- Brings grinding water from the roof of a wafer grinder's wet chamber to the outside of the wheel, near the cut.
- Datum: the spindle's axis at the height of the chuck's face; x to the right, y to the rear, z up.
- The supply is a compression union for 8 mm tube, upright at x 185, y -65. Its lower mouth is at z 160.
- At work the wheel is 204 mm in diameter. Its diamond rim, 200 across and 5 high, stands on the wafer just above z 0. The wheel comes down 116 mm from above.
- The chuck's centre, with a wafer of 100 to 200 mm on it, is then at y -98. A clamp round it reaches 172 mm out, over its knobs, and up to z -1.3. The chamber's right wall is at x 239.
- Flow: up to 5 L/min of deionised water, with silicon slurry all round.
- 60 are needed each year.

One bent tube can do the whole job, with no joint to leak or clog. It is stainless 304, 8 x 1, to suit the union and the slurry. The bore of 6 passes 5 L/min at 83 cm³/s / 0.283 cm² = 2.9 m/s.

The tube enters the union by 12 mm and drops straight down at x 185, well outside the wheel's path. A single bend then turns it inward, sloping 14° below level. The mouth ends at x 105, z 15. There it is 19 mm from the wheel and 11 above the chuck's face.

The jet meets the wheel's side at about x 79, 3 mm above the diamond rim. That is 85 mm from the chuck's centre, so only a 200 mm wafer lies under it; what reaches the cut is to be tested.

The bend's radius is 24 at the tube's middle. Its outer side stretches by 4 / 24 = 17%, which 304 takes easily.

The model, in CadQuery:

```python
"""Coolant nozzle.

The origin lies on the union's axis at the chamber's roof: x 185, y -65, z 182 from the brief's datum. The axes run the same way."""

import math

import cadquery as cq

NOZZLE_D = 8
NOZZLE_WALL = 1
NOZZLE_R = 24
NOZZLE_LINE = ((0, -10), (0, -147), (-80, -167))  # x, z

start, corner, end = NOZZLE_LINE
turn = math.atan2(corner[0] - end[0], corner[1] - end[1])  # from straight down towards -x
setback = NOZZLE_R * math.tan(turn / 2)  # from the corner to each end of the bend

path = (
    cq.Workplane("XZ")
    .moveTo(*start)
    .lineTo(corner[0], corner[1] + setback)
    .tangentArcPoint(
        (corner[0] - setback * math.sin(turn), corner[1] - setback * math.cos(turn)),
        relative=False,
    )
    .lineTo(*end)
)

nozzle = (
    cq.Workplane("XY", origin=(start[0], 0, start[1]))
    .circle(NOZZLE_D / 2)
    .circle(NOZZLE_D / 2 - NOZZLE_WALL)
    .sweep(path)
)

result = nozzle
```
